- This small gear rolls between a fixed and a moving rack, so that the ball cage carrying it travels exactly half as far as the slide.
- Datum: the axis of its steel pin, 1 mm in diameter.
- Racks: acetal, module 0.4, pressure angle 20 degrees, one on each side. Their reference lines lie 2.5 mm from the axis, tooth tips at 2.1 mm and roots at 3.0 mm.
- During assembly it passes along a groove whose floor is 3.0 mm from the axis.
- The cage window and the rack pockets are 1.5 mm wide along the axis; the window is 6.2 mm long.
- It moves 40 mm each way with the cage and carries only the cage's drag.
- Greased for life.
- Needed: 4,000 a year.

With module 0.4, twelve teeth give a pitch radius of 2.4 mm. The rack lines are at 2.5 mm, so the profile is shifted outward by 0.1 mm. That also thickens the roots, which a 12-tooth gear needs because the hob would otherwise undercut them. Thirteen teeth would need an inward shift and make the undercut worse.

The tips stand at 2.9 mm, 0.1 mm clear of the rack roots and the assembly groove. The gear is 1.3 mm wide in the 1.5 mm slots. Its 1.1 mm bore runs freely on the pin, and the teeth are thinned by 0.06 mm for backlash.

C360 brass turns and hobs cleanly at this size and runs well on a steel pin and against acetal. Bore and face are turned in one chucking so that the teeth run true.

CAD program (FreeCAD, mm):

```python
"""Pinion."""

import FreeCAD as App
import Part
from FreeCAD import Vector
from math import acos, cos, pi, radians, sin, tan

MODULE, TEETH, SHIFT, PRESSURE, BACKLASH = 0.4, 12, 0.25, 20, 0.06
PINION_W = 1.3
PINION_HOLE = 1.1
PINION_R, TOOTH_PITCH = MODULE * TEETH / 2, MODULE * pi
PINION_D = 2 * (PINION_R + MODULE * (1 + SHIFT))

base, root = PINION_R * cos(radians(PRESSURE)), PINION_R - MODULE * (1.25 - SHIFT)
thickness = TOOTH_PITCH / 2 + 2 * SHIFT * MODULE * tan(radians(PRESSURE)) - BACKLASH

def involute(r):
    return tan(acos(base / r)) - acos(base / r)

angles = [(r, thickness / 2 / PINION_R + involute(PINION_R) - involute(r)) for r in (base, PINION_R, PINION_D / 2)]
upper = [Vector(r * cos(a), r * sin(a), 0) for r, a in angles]
lower = [Vector(p.x, -p.y, 0) for p in upper]

# One tooth and the root arc that leads to the next
root_lower, root_upper = lower[0] * (root / base), upper[0] * (root / base)
root_middle = Vector(root * cos(pi / TEETH), root * sin(pi / TEETH), 0)
next_angle = 2 * pi / TEETH - angles[0][1]
root_next = Vector(root * cos(next_angle), root * sin(next_angle), 0)
tooth = [
    Part.LineSegment(root_lower, lower[0]).toShape(),
    Part.Arc(*lower).toShape(),
    Part.Arc(lower[2], Vector(PINION_D / 2, 0, 0), upper[2]).toShape(),
    Part.Arc(upper[2], upper[1], upper[0]).toShape(),
    Part.LineSegment(upper[0], root_upper).toShape(),
    Part.Arc(root_upper, root_middle, root_next).toShape(),
]

outline = Part.Wire([
    edge.rotated(Vector(0, 0, 0), Vector(0, 0, 1), i * 360 / TEETH)
    for i in range(TEETH)
    for edge in tooth
])
profile = Part.Face(outline).translated(Vector(0, 0, -PINION_W / 2))
pinion = profile.extrude(Vector(0, 0, PINION_W))
pinion = pinion.cut(Part.makeCylinder(PINION_HOLE / 2, PINION_W + 2, Vector(0, 0, -PINION_W / 2 - 1)))

result = pinion
Part.show(result)
```
